Design the driven end of a robot vacuum's main brush roller. Users take the roller out to cut off hair: they slide it 4.7 mm along its axis, away from the drive, and then drop it out. Your part must let go within that slide.

The roller's core is an ABS tube, 20 mm outside, with a 12.6 mm bore that is parallel for 6 mm. Count from the core's end face, outward positive. The drive is a tapered hexagon, 6 mm across flats at its root and 5.83 mm at its tip, reaching from +2.3 to −2.5 mm. The hexagon's root stands on a round shoulder, 7.9 mm across, which turns with it. A fixed wall stands at +3.5 mm.

It turns at 1,100 rpm and takes 0.15 N m when the brush jams. Dust and hair reach it. The joint to the core is never opened again. One per robot, 50,000 a year.

The joint to the core is permanent, so I use the core's own material, ABS, and weld the two. A spigot of 12.6 mm enters the bore for 5.5 mm and centres the part. A 2 mm flange, 22 mm across, stops on the core's end face and leaves 0.3 mm to the drive's shoulder and 1.5 mm to the fixed wall.

A hexagonal hole runs right through, 6.2 mm across flats at the mouth and narrowing by draft to 6.04 mm. It fits over the tapered drive with 0.2 to 0.3 mm of play, so the roller finds its way on by hand. The two engage over 4.5 mm, so the 4.7 mm slide frees them.

In a jam each of the drive's six corners presses square on a flat of the hole, about 1.5 mm from the flat's middle. Each carries about 150/(6 × 1.5) = 17 N, still little for ABS. At least 2.6 mm of material remains outside the corners.

With everything along one axis, a plain two-plate mould is enough.

The model, in CadQuery:

```python
"""Roller socket."""

from math import sqrt
import cadquery as cq

DRAFT = 0.6
CORE_R = 10
CORE_BORE = 12.6
HEX_AF = 6


def spigot():
    """Flange and spigot of a roller end; z points into the core."""
    flange = cq.Workplane("XY").workplane(offset=-2).circle(CORE_R + 1).extrude(2)
    boss = cq.Workplane("XY").circle(CORE_BORE / 2).extrude(5.5, taper=DRAFT)
    return flange.union(boss)


pocket = (
    cq.Workplane("XY")
    .workplane(offset=-2)
    .polygon(6, 2 * (HEX_AF + 0.2) / sqrt(3))
    .extrude(7.5, taper=DRAFT)
)

socket = spigot().cut(pocket)

result = socket
```
